- Sits on one end of a stator tooth, keeps the winding off the steel and holds the end turns in place while they are wound.
- Datum: the motor's axis and the end face of the core.
- The tooth is 13 mm wide and points at the axis. Its flanks carry 0.25 mm paper liners. The yoke behind it ends at radius 61.
- The core has two holes for it, 3 mm across and 3.5 deep, at radii 45 and 56.5.
- The coil fills radii 41 to 52.5, and its end turns pile up 6.5 mm high.
- Neighbouring teeth follow every 30°. The rotor turns inside radius 37.
- Between radii 39 and 58 there is 14 mm of room above the core's face; further out, 7 mm.
- Winding tension, then varnish; class F winding with a 130 °C thermistor.
- 48,000 a year.

At 48,000 a year this is a moulding. Glass-filled nylon stands the wire's pull and the heat, and the V0 grade does not feed a flame.

A 2 mm base covers the tooth. It is 13.6 wide, 0.3 over the steel on each side, so the wire turns the corner clear of the edge and of the 0.25 liner. The base's own two upper edges between the walls are rounded to 1 mm, since wire pulled tight round a square edge can crack its enamel.

Two walls 1.6 thick hold the coil, with 0.3 to spare at each: an inner fence 18 wide and an outer wall 26 wide. Both leave over 2 mm to the next tooth's insulator. They rise to 8.5, level with the top of the end turns.

Two tapered pegs, 2.9 down to 2.7 across and 3 long, drop into the core's holes and keep the part from turning. The coil then traps it.

The mould parts on the face that lies on the tooth, and the walls have 0.7° of draft.

The part in build123d (millimetres):

```python
"""End insulator. Covers one end of the tooth on +x; a fence inside and a wall outside keep the end turns in place."""

from build123d import *

FROM_BASE = (Align.CENTER, Align.CENTER, Align.MIN)
COIL_FROM = 41
COIL_TO = 52.5
INSULATOR_T, INSULATOR_D, INSULATOR_WALL, INSULATOR_H = 2, 118, 1.6, 8.5
INSULATOR_TOOTH_W, FENCE_W, WALL_W, PEG_D, PEG_L, PEG_RADII = 13.6, 18, 26, 3, 3, (45, 56.5)
BASE_EDGE_R = 1  # the wire is pulled tight round the base's two upper edges

fence, wall = COIL_FROM - 0.3 - INSULATOR_WALL, COIL_TO + 0.3
with BuildPart() as piece:
    with BuildSketch(Plane.YZ.offset(fence)) as base:
        Rectangle(INSULATOR_TOOTH_W, INSULATOR_T, align=(Align.CENTER, Align.MIN))
        fillet(base.vertices().group_by(Axis.Y)[-1], BASE_EDGE_R)
    extrude(amount=wall - fence)
    with BuildSketch():
        with Locations((wall, 0)):
            Rectangle(INSULATOR_D / 2, WALL_W, align=(Align.MIN, Align.CENTER))
        Circle(INSULATOR_D / 2, mode=Mode.INTERSECT)
    extrude(amount=INSULATOR_T)
    with BuildSketch():
        for x, width in ((fence, FENCE_W), (wall, WALL_W)):
            with Locations((x, 0)):
                Rectangle(INSULATOR_WALL, width, align=(Align.MIN, Align.CENTER))
    extrude(amount=INSULATOR_H, taper=0.7)
    with Locations(*[Plane(origin=(r, 0, 0), z_dir=(0, 0, -1)) for r in PEG_RADII]):
        Cone(PEG_D / 2 - 0.05, PEG_D / 2 - 0.15, PEG_L, align=FROM_BASE)

result = piece.part
```
